Job: hold a sensor in the middle of a suction cup, and hang cup and sensor on three sprung rods. Datum: the underside's centre.

- Sensor: M42 x 1.5 thread, standing upright.
- Cup below: 50 mm bore, 92 mm across its top and 107 mm across its lip, five M5 holes on a 38.5 mm radius at 30, 150, 210, 270 and 330 degrees. Its 6 mm vacuum port is on a 37 mm radius at 90 degrees, inside a 10 x 1.5 mm O-ring that lies in the cup and seals on this part's underside.
- Vacuum: a G1/8 fitting on a 37 mm radius at 90 degrees, 13.8 mm across, 18 mm high, with 5 mm of thread.
- Rods: on a 40.5 mm radius at 0, 120 and 240 degrees. Each ends in an angle joint whose 14.8 mm socket turns on a ball within 1 mm of that position. The joint's level stud has 12.5 mm of M6 thread, and the ball is 11 mm from its shoulder.
- On top, a ring that locks the sensor: 45.1 mm recess, 1.1 deep; three M6 screws on a 27 mm radius at 60, 180 and 300 degrees. Its ears reach 32.5 mm out and must pass over the fitting.
- Up to 310 N on one rod.
- 300 a year, light.

The studs shape this part. Pointing at the axis, their 12.5 mm threads would have to start 34 mm out to miss the sensor, which puts the balls at 45 mm. Set 21 mm to one side, like a pinwheel, they start on flats 24 mm out and the balls land at 40.8 mm. The hub follows those flats. The studs sit 8.5 mm above the rim, so the sockets clear it by 1.1 mm.

The rim is 100 mm across and 8.5 mm thick, deep enough to countersink the M5 screws. The fitting sits in a 3 mm spot face. Its top is then 0.5 mm below the hub, which is 15.5 mm high, so the lock ring's ears pass over it.

A 49.9 mm pilot centres the cup, and a 45 mm spigot the lock ring. The sensor's thread runs for 15.5 mm, with a 43 mm bore above it.

Aluminium 6061-T6 keeps the moving mass low. It is turned, with thread and pilot in one chucking, then the hub is milled and the stud holes are drilled.

The part in build123d (millimetres):

```python
"""Flange."""

import math
from build123d import *

CORE = {5: 4.2, 6: 5, 8: 6.8, 12: 10.2}  # tap drills
CLEAR = {5: 5.5, 6: 6.6, 8: 9}  # clearance holes
EDGE = 0.5  # edge breaks and lead-ins
INSERT_BORE = 50
PORT_R, PORT_ANGLE = 37, 90  # the hose stands outside the sweep of the lock ring's ears
PORT_D = 9.73
PORT_SEAT_D, PORT_SEAT_DEPTH = 15, 3  # a spot face sinks the fitting below those ears
FLANGE_D, FLANGE_T, HUB_H = 100, 8.5, 15.5
HUB_TOP = FLANGE_T + HUB_H
SENSOR_D = 42
SENSOR_BORE, SENSOR_BORE_DEPTH = 43, 11
PILOT_D, PILOT_H = INSERT_BORE - 0.1, 3  # centres the suction ring
SPIGOT_D, SPIGOT_H = 45, 1  # centres the lock ring
RING_SCREW = 5
RING_SCREW_R = 38.5
RING_SCREW_SINK = 11.4
RING_SCREW_ANGLES = (30, 150, 210, 270, 330)  # the port takes the sixth place
STUD_FACE, SIDE_FACE, FACE_START = 24, 26.5, 9  # the hub's flats, from the axis
STUD_ANGLES, STUD_ASIDE, STUD_Z = (330, 90, 210), 21, FLANGE_T + 8.5
STUD_TAP, STUD_DRILL = 14, 15.5  # the holes run out into the sensor's bore; the studs stop short of it
EAR_R, EAR_D, EAR_ANGLES, EAR_FILLET = 27, 11, (60, 180, 300), 3.5
LOCK_SCREW = 6
LOCK_TAP, LOCK_DRILL = 12, 14
ROD_SCREW = 6
UP, DOWN = (Align.CENTER, Align.CENTER, Align.MIN), (Align.CENTER, Align.CENTER, Align.MAX)


def polar(r, angle, aside=0):
    """The point r out along angle, and aside to the left of that line."""
    c, s = math.cos(math.radians(angle)), math.sin(math.radians(angle))
    return (r * c - aside * s, r * s + aside * c)


def tangent_point(point, centre, r, side):
    """Where a line from point touches the circle; side 1 is anticlockwise from the point, seen from the centre."""
    dx, dy = point[0] - centre[0], point[1] - centre[1]
    x, y = polar(r, math.degrees(math.atan2(dy, dx) + side * math.acos(r / math.hypot(dx, dy))))
    return (centre[0] + x, centre[1] + y)


def turned(points, mode=Mode.ADD):
    """Revolves a half section (r, z) about Z, in the part that is being built."""
    with BuildSketch(Plane.XZ) as half:
        Polygon(*points, align=None)
    revolve(half.sketch, axis=Axis.Z, mode=mode)


def blind_hole(place, d, depth):
    """Down from place, with the drill's 140 degree point."""
    with Locations(place):
        Cylinder(d / 2, depth, align=DOWN, mode=Mode.SUBTRACT)
        with Locations((0, 0, -depth)):
            Cone(0, d / 2, d / 2 * math.tan(math.radians(20)), align=DOWN, mode=Mode.SUBTRACT)


def blind_thread(place, d, tapped, drilled):
    blind_hole(place, CORE[d], drilled)
    with Locations(place):
        Cylinder(d / 2, tapped, align=DOWN, mode=Mode.SUBTRACT)


RING_SCREWS = [polar(RING_SCREW_R, a) for a in RING_SCREW_ANGLES]
EARS = [polar(EAR_R, a) for a in EAR_ANGLES]
PORT = polar(PORT_R, PORT_ANGLE)
STUDS = [Plane((*polar(STUD_FACE, a, STUD_ASIDE), STUD_Z), x_dir=(0, 0, 1), z_dir=(*polar(1, a), 0)).location for a in STUD_ANGLES]


def hub_outline():
    """A pinwheel: each stud stands beside the bore, so that its thread has room."""
    corners = []
    for a in STUD_ANGLES:
        start, ear = polar(STUD_FACE, a, FACE_START), polar(EAR_R, a - 30)
        corners += [ear, tangent_point(start, ear, EAR_D / 2, -1), start, polar(STUD_FACE, a, SIDE_FACE), polar(0, a, SIDE_FACE)]
    with BuildSketch() as hub:
        Polygon(*corners, align=None)
        with Locations(EARS):
            Circle(EAR_D / 2)
        roots = [Vector(polar(SIDE_FACE, a, -EAR_D / 2)) for a in EAR_ANGLES]
        fillet([hub.vertices().sort_by_distance(p)[0] for p in roots], EAR_FILLET)
    return hub.sketch


bore, floor = SENSOR_BORE / 2, HUB_TOP - SENSOR_BORE_DEPTH
with BuildPart() as flange:
    Cylinder(FLANGE_D / 2, FLANGE_T, align=UP)
    chamfer(flange.edges().filter_by(GeomType.CIRCLE), EDGE)
    Cylinder(PILOT_D / 2, PILOT_H, align=DOWN)
    chamfer(flange.edges().group_by(Axis.Z)[0], EDGE)
    extrude(Pos(0, 0, FLANGE_T) * hub_outline(), amount=HUB_H, dir=(0, 0, 1))
    with Locations((0, 0, HUB_TOP)):
        Cylinder(SPIGOT_D / 2, SPIGOT_H, align=UP)
    turned([(0, -PILOT_H), (SENSOR_D / 2, -PILOT_H), (SENSOR_D / 2, floor - EDGE), (bore, floor), (bore, HUB_TOP + SPIGOT_H), (0, HUB_TOP + SPIGOT_H)], Mode.SUBTRACT)
    with Locations([(x, y, FLANGE_T) for x, y in RING_SCREWS]):
        CounterSinkHole(CLEAR[RING_SCREW] / 2, RING_SCREW_SINK / 2, FLANGE_T, counter_sink_angle=90)
    with Locations((*PORT, FLANGE_T)):
        CounterBoreHole(PORT_D / 2, PORT_SEAT_D / 2, PORT_SEAT_DEPTH, FLANGE_T)
    for x, y in EARS:
        blind_thread(Pos(x, y, HUB_TOP), LOCK_SCREW, LOCK_TAP, LOCK_DRILL)
    for place in STUDS:
        blind_thread(place, ROD_SCREW, STUD_TAP, STUD_DRILL)

result = flange.part
```
